At each end of its swing a robot link meets a stop. This part is the core of the moving half. It hangs head down from an aluminium casting and carries a urethane sleeve, 20 mm outside, 11.6 mm bore and 26 mm long.

Datum: the casting's face. The seat is a 16 mm H7 hole, 42 mm deep. The opposing steel pin is 20 mm in diameter and overlaps only the sleeve's free end, by 13 mm at the shoulder and 9 mm at the elbow, so the stop should end 29 mm from the face.

In a runaway this part must give way first, because casting and pin bear only 17 kN. It must then be replaceable from its free end, without dismantling the link. It must not work loose at 60 °C. 400 a year, two per robot.

It has to be strong enough to stop a link, yet the weakest member. I turn it from 42CrMo4, temper it to 32 HRC and grind the shank.

The shank is 42 mm long. Ground anywhere in 16 mm s6, it could have as little as 0.010 mm of interference. From 20 to 60 °C the aluminium hole grows about 0.007 mm more than the steel, and pressing in flattens the two surfaces by about 0.007 mm, so the loosest fit could lose its grip. I therefore grind the shank to the upper half of s6, 16.034 to 16.039 mm. That gives 0.016 to 0.039 mm, and even the loosest fit keeps about 0.002 mm when warm.

A foot 20 mm wide and 3 mm thick sets the depth. Beyond it the core narrows to 11 mm. I estimate that it bends at 10 kN, below the 17 kN limit; that needs a test. The estimate is 900 MPa on a plastic section of 222 mm³, with the load in the middle of the shoulder's overlap, 19.5 mm above the foot. As the core leans away, the load moves toward the pin's edge, 13 mm above the foot, where the same sum gives 15 kN. A 12 mm core, with 288 mm³, would give 13 kN and then 20 kN, and could overload the casting or the pin while it bends. The sleeve must grip the thinner core, so I ask its designer to bore it to 10.6 mm instead of 11.6 mm. The test must show that this core stops the link, and that the load stays below 17 kN while it bends.

An M6 thread in the tip takes a puller. Its core hole ends 14 mm above the foot, so the section that bends stays solid. The tightest shank needs a pull of about 14 kN (65 MPa on 2110 mm², at a friction of 0.1). The puller's screw must be of class 12.9, which bears 19 kN; class 8.8 bears only 12 kN.

At the shoulder the core can't be drawn in place. It is 71 mm long, the base lies 45 mm below the casting's face, and even with the link swung out sideways the base's flank is about 0.7 mm in the way. There the link must first be unscrewed from the base and lifted off, though it stays whole. At the elbow, take off the link's end cap and straighten the arm; the core then passes the link's end.

The model, in CadQuery:

```python
"""Buffer core, drawn upside down: z = 0 is the casting's face, and +z runs to the free end, which hangs lowest."""

import cadquery as cq

EDGE = 0.5  # lead-in on turned and bored edges

STOP_D = 20
STOP_H = 29
STOP_SHANK_D = 16
STOP_SHANK_L = 42
STOP_PRESS = 0.037  # the shank is ground to the upper half of s6, 16.034 to 16.039
BUFFER_CORE_D = 11  # the weak link, meant to bend before casting and pin give way; it needs a sleeve bored to 10.6, not 11.6
BUFFER_FOOT = 3
BUFFER_PULLER_SEAT = (6, 9, 1)  # thread size, depth and pitch

shank = (
    cq.Workplane("XY", origin=(0, 0, -STOP_SHANK_L))
    .circle((STOP_SHANK_D + STOP_PRESS) / 2)
    .extrude(STOP_SHANK_L)
    .faces("<Z").edges().chamfer(EDGE)
)
foot = (
    cq.Workplane("XY")
    .circle(STOP_D / 2)
    .extrude(BUFFER_FOOT)
    .edges("%CIRCLE").chamfer(EDGE)
)
core = (
    cq.Workplane("XY", origin=(0, 0, BUFFER_FOOT))
    .circle(BUFFER_CORE_D / 2)
    .extrude(STOP_H - BUFFER_FOOT)
    .faces(">Z").edges().chamfer(EDGE)
)

# A blind thread has three pitches of core hole under it.
size, depth, pitch = BUFFER_PULLER_SEAT
result = (
    shank.union(foot).union(core)
    .faces(">Z").workplane(origin=(0, 0, STOP_H))
    .cboreHole(size - pitch, size, depth, depth + 3 * pitch)
)
```
